A cabinet with its chamber and lid, about 80 kg, must stand on a narrower plinth of 930 × 660 mm, whose edge has a 340 mm gap in one side, through a floor that fits inside walls 1,027 × 757 mm apart with 38.5 mm corner radii. These walls are one strip, drawn shut round the floor before its seam is welded. From the common centre, with x to the user's left and y forwards, the plinth has M8 threads at x ±440, y ±300, and a drive that must lift out upwards, its largest plate reaching from x −245 to 173 and y −208 to 208. A push rod in a 14 mm bush passes at (−447, −75), a 10.6 mm drain at (0, −248), and a cooling line with 28 mm lagging at (140, −309); this line steps back to y −362 higher up and already stands there, still without its lagging, when the cabinet is lowered over it. The electrical tray needs two M6 clinch nuts, which take 8.7 mm holes, at (−380, −319) and (−60, −319), and cables pass through grommets for 14 mm holes at (−5, −314) and (370, −314). The yearly need is 300.

The cabinet overhangs the plinth by about 50 mm all round, so this floor works as a short shelf. Spread round the 2,780 mm of plinth edge, 780 N is 0.28 N/mm. At 48.5 mm that bends a 2 mm sheet with about 20 N/mm², which mild steel carries easily.

It is a flat, laser-cut sheet without bends, welded to the walls and powder-coated with them.

The drive comes out through a 470 mm square opening. Its centre is shifted to (−50, 20), because the drive's plate is not central either, and it clears that plate by at least 7 mm. The drive's counterweights pass once the cranks are turned about 30 degrees, which swings them rearwards.

The cooling line gets a slot of 28 × 78 mm instead of a round hole. It covers both positions of the line, so the cabinet can come straight down over the bare pipework.

Four 9 mm holes take the M8 bolts. Further holes serve rod, drain, cables and the electrical tray.

The part in CadQuery (millimetres):

```python
"""Deck."""

import cadquery as cq


def grid(us, vs, centre=(0, 0)):
    return [(centre[0] + u, centre[1] + v) for v in vs for u in us]


def corners(u, v, centre=(0, 0)):
    return grid((-u, u), (-v, v), centre)


DECK_BOLTS = corners(440, 300)
DRAIN = (0, -248)
CAB_W = 1030
CAB_D = 760
CAB_R = 40
SHEET = 1.5
DECK_T = 2
HATCH = 470
HATCH_AT = (-50, 20)
COIL_X = 120
EVAPORATOR_X = 260
COLD_IN_X = EVAPORATOR_X - COIL_X
RISER_Y, LAGGING_D = (-362, -309), 28  # y of the cooling line's two upright runs, and the diameter over its lagging
LIFT_X = -447
ROD_Y = -75
BUSH_D = 14
TRAY_SCREWS = grid((-380, -60), (-319,))
DECK_GROMMETS, GROMMET_HOLE = grid((-5, 370), (-314,)), 14


def plate(size, r, t, centre=(0, 0)):
    return (
        cq.Workplane("XY")
        .center(*centre)
        .rect(*size)
        .extrude(t)
        .edges("|Z")
        .fillet(r)
    )


hatch = plate((HATCH, HATCH), 10, DECK_T, HATCH_AT)

result = (
    plate((CAB_W - 2 * SHEET, CAB_D - 2 * SHEET), CAB_R - SHEET, DECK_T)
    .cut(hatch)
    .pushPoints(DECK_BOLTS).circle(9 / 2).cutThruAll()
    .pushPoints([DRAIN]).circle(24 / 2).cutThruAll()
    .pushPoints([(LIFT_X, ROD_Y)]).circle(BUSH_D / 2).cutThruAll()
    .pushPoints(DECK_GROMMETS).circle(GROMMET_HOLE / 2).cutThruAll()
    .pushPoints(TRAY_SCREWS).circle(8.7 / 2).cutThruAll()
    # the cabinet is lowered over the cooling lines
    .pushPoints([(COLD_IN_X, RISER_Y[1] - 25)]).slot2D(LAGGING_D + 50, LAGGING_D, 90).cutThruAll()
)
```
